We need a partition inside a sewer robot's hull that keeps gear grease off the electronics and loose leads out of the gears. Coordinates are from the roll axis at the hull's front face: x rearward, y across, z up.

On the gear side three pin ends stand at y 28.9. On the other side the circuit tray's edge is at y 26.5, a power brick reaches y 18 on the floor, and a motor reaches y 15.5 above the deck. The floor is at z −49 up to x 192; behind that a deck lies at z −5, but only as far as y 25: beyond its edge the gears' channel stays open down to z −49 as far as x 322. The lid's ceiling is at z 50 up to x 176 and at z 44 beyond. A rib ends at x 73, and the motor's foot begins at x 326. M3 threads wait at (110, 23, −49), (200, 21, −5) and (305, 21, −5).

It sees dry nitrogen, grease and the light push of cables. Quantity: 60 a year.

Only 2.4 mm is free between the tray and the pin ends, so this is a thin upright wall: 1.6 mm thick, from y 27 to 28.6. That leaves 0.5 mm to the tray and 0.3 mm to the pins.

The load is next to nothing, and the wall must not short a lead that rubs on it. PA12 does both and stands grease. At 60 a year I have it sintered from powder, which needs no mould and makes wall and feet in one piece.

The outline follows the room. It reaches the floor at the front and steps up to the deck's height behind x 194. The wall itself stands in the gears' channel, 2 mm beyond the deck's edge, so its low part can run past x 192; only the rear foot rests on the deck. The top is at z 49.5 in front and drops to 43.5 before the ceiling does, 0.5 mm under the lid in both places.

Two feet, 2.5 mm thick, turn away from the gears. The front one is a 12 mm tab that stops 1 mm short of the brick. The rear one runs along the deck for 118 mm and holds the long wall straight with two screws.

The model, in FreeCAD:

```python
"""Gear guard. Keeps the gears' grease off the electronics, and the leads out of the gears.."""

import FreeCAD as App
import Part
from FreeCAD import Vector

CLEAR = {2: 2.4, 3: 3.4, 4: 4.5, 5: 5.5, 6: 6.6, 8: 9}
BAY_X = (49, 192)
BAY_Z = -49
DECK_Z = -5
GUARD_X, GUARD_Y, GUARD_T, GUARD_FOOT = (74, 312), 27, 1.6, 2.5
GUARD_SCREWS = ((110, 23, BAY_Z), (200, 21, DECK_Z), (305, 21, DECK_Z))

(front, rear), step, (foot, *_) = GUARD_X, BAY_X[1] + 2, GUARD_SCREWS

# The plate; a third number rounds that corner
outline = ((front, BAY_Z, 0), (step, BAY_Z, 3), (step, DECK_Z, 3), (rear, DECK_Z, 0), (rear, 43.5, 3), (step - 22, 43.5, 0), (step - 22, 49.5, 3), (front, 49.5, 3))
points = [Vector(x, GUARD_Y, z) for x, z, r in outline]
plate = Part.Face(Part.makePolygon(points + points[:1])).extrude(Vector(0, GUARD_T, 0))
corners = [Vector(x, GUARD_Y + GUARD_T / 2, z) for x, z, r in outline if r]
plate = plate.makeFillet(3, [e for e in plate.Edges if any(e.CenterOfMass.distanceToPoint(c) < 1e-3 for c in corners)])

# The feet
bay_foot = Part.makeBox(12, GUARD_Y - foot[1] + 4, GUARD_FOOT, Vector(foot[0] - 6, foot[1] - 4, BAY_Z))
deck_foot = Part.makeBox(rear - step, GUARD_Y - 17, GUARD_FOOT, Vector(step, 17, DECK_Z))
guard = plate.multiFuse([bay_foot, deck_foot]).removeSplitter()

# The screw holes
guard = guard.cut([Part.makeCylinder(CLEAR[3] / 2, GUARD_FOOT, Vector(*p)) for p in GUARD_SCREWS])

result = guard
Part.show(result)
```
